This is the driven wheel of a 5:1 spur stage in a robot's gear train. A thin sprung wheel beside it takes up the backlash. Heights count from the end of this wheel where the thin wheel sits.

- Mating pinion: module 1.25, 17 teeth, centres 63.75 mm apart.
- Shaft: 24.03 mm seat with an 8 × 7 × 14 key; 18 mm of length is free.
- Thin wheel: same teeth, 3.9 mm thick, bore 36.1 mm. It must turn slightly against this one.
- Its pins, up to nine, are 4 mm thick, stand 40.5 mm from the axis and reach to height 12.5.
- A spring, 7.55 mm across and 13 mm long when fitted, pushes each pin along a line 40 mm from the axis.
- Peak torque 100 N m, in oil.
- Teeth can't be ground.
- 600 a year.

A ratio of 5:1 on 17 teeth asks for 85, so the tip diameter is 108.75 mm. Nine springs, each pressed together by 4 mm at 18.1 N/mm, load these teeth with another 9 × 72 N × 0.04 m = 26 N m through the pinion. At 100 N m the teeth therefore carry up to 126 / 0.053 = 2.4 kN, which calls for case-hardened 16MnCr5. The blank is turned, then pocketed, broached and hobbed; after hardening only bore and hub are ground.

The wheel is 16 mm wide. The first 4 mm are a 36 mm hub for the thin wheel, and the other 12 mm carry teeth, thinned by 0.1 mm for oil and heat. Nine pockets, 8.8 mm deep, hold springs and pins. They leave a 3.2 mm floor and more than 4 mm of rim under the teeth. With all nine cut, one wheel serves three springs or nine. The cutter runs out sideways at the pocket's ends, so that a spring's flat end meets a flat wall. The 24 mm bore is a press fit, backed by the key.

The part in CadQuery (millimetres):

```python
"""Second wheel."""

import math
import cadquery as cq

LEAD = 0.5  # lead-in of seats, spigots and shaft ends
M2 = 1.25
Z_SECOND = 85
BACKLASH = 0.1
SECOND_SPLIT = dict(thin=4, hub=36, r=40, pockets=9, pin=(4, 12), wire=1.25, coil=7.55, free=17, fitted=13)  # 18.1 N/mm each
POCKET_ANGLE = 60
POCKET_PLAY = 0.4
POCKET_END = 5
SECOND_SPAN = (2, 18)
SLOW_SEAT = 24
SLOW_KEY = (8, 7, 14)
KEY_DEPTH = {3: 1.8, 5: 3, 8: 4, 12: 5}


def gear_outline(module, teeth, z, backlash):
    """Involute teeth of 20 degrees, one of them on +x."""
    pitch = module * teeth / 2
    base, root, tip = pitch * math.cos(math.radians(20)), pitch - 1.25 * module, pitch + module

    def involute(r):
        a = math.acos(min(base / r, 1))
        return math.tan(a) - a

    def half(r):
        return (math.pi * module / 2 - backlash) / (2 * pitch) + involute(pitch) - involute(r)

    def polar(r, a):
        return r * math.cos(a), r * math.sin(a)

    low = max(base, root + 0.3 * module)
    radii = [low + (tip - low) * k / 4 for k in range(5)]
    flank = [(root, half(low) + 0.2 * module / root)] + [(r, half(r)) for r in radii]
    step = math.tau / teeth
    outline = cq.Workplane("XY", origin=(0, 0, z))
    for k in range(teeth):
        rise = [polar(r, k * step - a) for r, a in flank]
        fall = [polar(r, k * step + a) for r, a in flank]
        outline = outline.lineTo(*rise[0]) if k else outline.moveTo(*rise[0])
        outline = (
            outline.lineTo(*rise[1])
            .threePointArc(rise[3], rise[5])
            .threePointArc(polar(tip, k * step), fall[5])
            .threePointArc(fall[3], fall[1])
            .lineTo(*fall[0])
        )
    return outline.close()


def keyway_top(d, key):
    return d / 2 - KEY_DEPTH[key[0]] + key[1] + 0.3


def pocket_size(split):
    """A spring's pocket: across, along and deep."""
    return (
        split["coil"] + POCKET_PLAY,
        split["fitted"] + split["pin"][0] + POCKET_PLAY,
        split["pin"][1] + 2 * POCKET_PLAY - split["thin"],
    )


module = M2
teeth = Z_SECOND
span = SECOND_SPAN
bore = SLOW_SEAT
key = SLOW_KEY
split = SECOND_SPLIT
thin = split["thin"]

wide, (across, along, deep) = span[1] - span[0], pocket_size(split)

# The hub's end lies on z = 0.
hub = cq.Workplane("XY").circle(split["hub"] / 2).extrude(thin).faces("<Z").edges().chamfer(LEAD)

# The bore has a lead-in at each end.
seat = (
    cq.Workplane("XZ")
    .polyline([
        (0, 0),
        (bore / 2 + LEAD, 0),
        (bore / 2, LEAD),
        (bore / 2, wide - LEAD),
        (bore / 2 + LEAD, wide),
        (0, wide),
    ])
    .close()
    .revolve(360, (0, 0, 0), (0, 1, 0))
)

keyway = cq.Workplane("XY", origin=(0, 0, -1)).box(
    keyway_top(bore, key), key[0], wide + 2, centered=(False, True, False)
)

pocket = (
    cq.Sketch()
    .rect(across, along)
    .push([(0, -(along - POCKET_END) / 2), (0, (along - POCKET_END) / 2)])
    .slot(across, POCKET_END)  # the cutter runs out at the corners, so that the spring sits flat
    .reset()
    .clean()
)
pockets = (
    cq.Workplane("XY")
    .polarArray(split["r"], POCKET_ANGLE, 360, split["pockets"])
    .placeSketch(pocket)
    .extrude(deep)
    .translate((0, 0, thin))
)

result = (
    gear_outline(module, teeth, thin, BACKLASH)
    .extrude(wide - thin)
    .union(hub)
    .cut(seat)
    .cut(keyway)
    .cut(pockets)
)
```
